- Insulating core of a 230 V, 32 A coupler for a vehicle charger's inlet. Depths run back from its face; angles are seen from the front, key at 90°.
- Inlet: shroud 23.3 mm bore, 24 deep; key 2 × 1.5 mm, 18 long from the floor. Pins: 3.5 mm on a 12.8 mm circle at 90°, 210°, 330°; 1.5 mm on a 14.6 mm circle at 30°, 150°, 270°.
- Sockets enter from behind. Power: front 1.7 deep, step to 5.6 mm at 19.2, tines spread to 5.1. Signal: 12.7, 3.5 mm at 23.7, 3.1. A holder backs them at 38 and 34.
- A 20 × 1.5 mm O-ring seals in the shroud.
- A sprung lock ring turns 25° on it. Straight cable pull puts 100 N on each of its two blocks, 35° wide from 12.1 mm radius, 26 deep. Its other features are in pairs too, half a turn apart: lugs, 20° wide from 13.2 mm radius, that come over the body from behind at 0° and 180°; stop tabs from 13.4 mm radius, 24 to 26 deep, that move between 70° and 110°; and 3.2 mm springs behind the shoulder, from the blocks at 50° to the body at 150°.
- A sleeve screws on: M22 × 1, 32 to 37 deep. A 22 × 1.5 mm O-ring, 31.2 deep, seals it in a 24.4 mm bore.
- Rain, −25 to +40 °C; hot contacts.
- 20,000 a year.

Nearly every face of this body meets something, so the work is in keeping those faces out of each other's way. It is moulded in glass-filled, flame-retardant PA6, because it sits round hot contacts. Two halves form the outside, and core pins come from both ends.

The spigot is 22.6 mm across. Its seal groove, 20.7 mm across, leaves (23.3 − 20.7) / 2 = 1.3 mm for the 1.5 mm cord. The key's groove ends 18.5 mm deep, 2 mm short of the seal's, so the O-ring lies on an unbroken ring.

Each power socket stands in its own tube, behind a 1.5 mm lip with a 3.8 mm hole. The signal bores start at the floor of an 11 mm deep void between these tubes.

A 2 mm shoulder takes the cable's pull from the lock ring. Each block bears on an arc of 7.4 mm, so the shear is 100 / (7.4 × 2) = 7 MPa. Notches in the shoulder stop the ring's turn.

CAD program (build123d, mm):

```python
"""Coupler body."""

import math
from collections import namedtuple
from build123d import *

DRAFT = 0.6
BARREL_BORE, BARREL_DEPTH = 3.6, 8  # the power sockets' crimp barrels, for 6 mm2 cores; not drawn here
SPIGOT_R, SPIGOT_LENGTH, KEY_W, KEY_DEPTH, KEY_LENGTH = 11.3, 24, 2.4, 1.35, 18.5
SEAL_GROOVE = 20.7
SEAL_AT = 21.5
SEAL_W = 2
SOCKET_CIRCLE, SIGNAL_CIRCLE, TUBE_R, VOID_DEPTH, LIP = 6.4, 7.3, 4.65, 11, 1.5
SHOULDER_R, SHOULDER_T, POCKET, TRACK_R, HUB_D, BODY_LENGTH = 14.9, 2, 3.6, 11.9, 22, 38
HUB_SEAL_AT = 31.2
Socket = namedtuple("Socket", "pin throat relief relief_end slit slit_length tines tip taper room nose land groove tail tail_length barrel barrel_depth")
POWER_SOCKET = Socket(3.5, 3.2, 3.7, 8.6, 0.6, 12, 5, 4.7, 6, 5.4, 17.5, 5.6, 4.2, 4.8, 10, BARREL_BORE, BARREL_DEPTH)  # four tines of 5 N
SIGNAL_SOCKET = Socket(1.5, 1.35, 1.6, 8, 0.4, 3, 2.6, 2.4, 0.1, 3.4, 11, 3.5, 2.1, 2, 11, 1.1, 4)  # two tines of 3 N
RING_R = 17.3
LUG_R = 13.2
SPRING_TO = 150
RIB_TO = 185
STOP_FROM = 70
STOP_TO = 110
LEAD_IN = 18
HUB_LEAD = 1.2
POCKET_FRONT = SPIGOT_LENGTH + SHOULDER_T
POCKET_BACK = POCKET_FRONT + POCKET
SOCKETS = [(SOCKET_CIRCLE * math.cos(a), SOCKET_CIRCLE * math.sin(a)) for a in map(math.radians, (90, 210, 330))]  # PE, L1, N
SIGNALS = [(SIGNAL_CIRCLE * math.cos(a), SIGNAL_CIRCLE * math.sin(a)) for a in map(math.radians, (30, 150, 270))]  # CP, NTC, ID
DOWN = (Align.CENTER, Align.CENTER, Align.MAX)


def slope(length, angle=DRAFT):
    return length * math.tan(math.radians(angle))


def peg(places, d, root, tip, angle=DRAFT):
    """Drafted round bosses, or the pins that form holes: d across at z = root, narrowing to z = tip."""
    length = abs(tip - root)
    cone = Solid.make_cone(d / 2, d / 2 - slope(length, angle), length, Plane((0, 0, root), x_dir=(1, 0, 0), z_dir=(0, 0, tip - root)))
    return [Pos(x, y) * cone for x, y in places]


def turned(profile, angle=360):
    """A body of revolution about z from (radius, z) corners."""
    return Solid.revolve(Face(Wire.make_polygon([(r, 0, z) for r, z in profile])), angle, Axis.Z)


def sectors(r0, r1, front, back, start, end):
    """Two opposite ring sectors, from z = -front to -back."""
    one = turned([(r0, -front), (r1, -front), (r1, -back), (r0, -back)], end - start)
    return [Rot(Z=start + half) * one for half in (0, 180)]


front, back, collar = SEAL_W / 2 - SEAL_AT, -SEAL_W / 2 - SEAL_AT, SEAL_W / 2 - HUB_SEAL_AT
with BuildPart() as body:
    # Shoulder and spring ribs, with flats that let the ring's lugs pass and notches that stop its turn
    with Locations((0, 0, -SPIGOT_LENGTH)):
        Cylinder(SHOULDER_R, SHOULDER_T, align=DOWN)
    add(sectors(HUB_D / 2, SHOULDER_R, POCKET_FRONT, POCKET_BACK, SPRING_TO, RIB_TO))
    add(sectors(LUG_R, RING_R, SPIGOT_LENGTH, POCKET_FRONT, STOP_FROM, STOP_TO), mode=Mode.SUBTRACT)
    with BuildSketch():
        Polygon(*[(side * (LUG_R - 0.25 - slope(abs(y), 1)), side * y) for side in (1, -1) for y in (-RING_R, 0, RING_R)], align=None)
    extrude(amount=-BODY_LENGTH, mode=Mode.INTERSECT)
    # Spigot with its seal groove, then the springs' track, the seat of the sleeve's seal and the threaded hub
    add(turned([(0, 0), (SPIGOT_R, 0), (SPIGOT_R, front + 0.02), (SEAL_GROOVE / 2, front), (SEAL_GROOVE / 2, back), (SPIGOT_R, back - 0.02), (SPIGOT_R, -POCKET_FRONT),
                (TRACK_R, -POCKET_FRONT), (TRACK_R, collar + 0.02), (HUB_D / 2, collar), (HUB_D / 2, HUB_LEAD - BODY_LENGTH),
                (HUB_D / 2 - slope(HUB_LEAD, LEAD_IN), -BODY_LENGTH), (0, -BODY_LENGTH)]))
    fillet(body.faces().sort_by(Axis.Z)[-1].edges(), 0.4)
    fillet(body.edges().filter_by(GeomType.CIRCLE).filter_by_position(Axis.Z, -BODY_LENGTH, HUB_LEAD - BODY_LENGTH), 0.3)  # the lead-in's edges
    with BuildSketch():
        with Locations((0, SPIGOT_R + 1 - KEY_DEPTH)):
            RectangleRounded(KEY_W, 2, 0.5)
        with Locations((0, SPIGOT_R)):
            Rectangle(KEY_W, 1)
    extrude(amount=-KEY_LENGTH, mode=Mode.SUBTRACT)
    # The three-armed void between the socket tubes
    for depth in (0, VOID_DEPTH):
        with BuildSketch(Plane.XY.offset(-depth)) as void:
            Circle(SPIGOT_R - 1.35 - slope(depth))
            with Locations(*SOCKETS):
                Circle(TUBE_R + slope(depth), mode=Mode.SUBTRACT)
            with Locations((8, -8), (-8, -8)):
                Rectangle(10 + 2 * slope(depth), 8, mode=Mode.SUBTRACT)
            fillet(void.vertices(), 0.6 - slope(depth))
    loft(ruled=True, mode=Mode.SUBTRACT)
    for places, socket, face, entry in ((SOCKETS, POWER_SOCKET, 0, 2.35), (SIGNALS, SIGNAL_SOCKET, VOID_DEPTH, 1.25)):
        hole, room, seat, step = socket.pin / 2 + 0.15, socket.room / 2, socket.land / 2 + 0.08, face + LIP + socket.nose
        bore = turned([(0, -face), (entry, -face), (hole, hole - entry - face), (hole, -face - LIP), (room, -face - LIP), (room + slope(socket.nose, 0.5), -step),
                       (seat, -step - seat + room), (seat + slope(BODY_LENGTH - step, 0.5), -BODY_LENGTH), (0, -BODY_LENGTH)])
        add([Pos(x, y) * bore for x, y in places], mode=Mode.SUBTRACT)
    add(peg([(0, 0)], 3.8, -BODY_LENGTH, -VOID_DEPTH - LIP), mode=Mode.SUBTRACT)  # coring

result = body.part
```
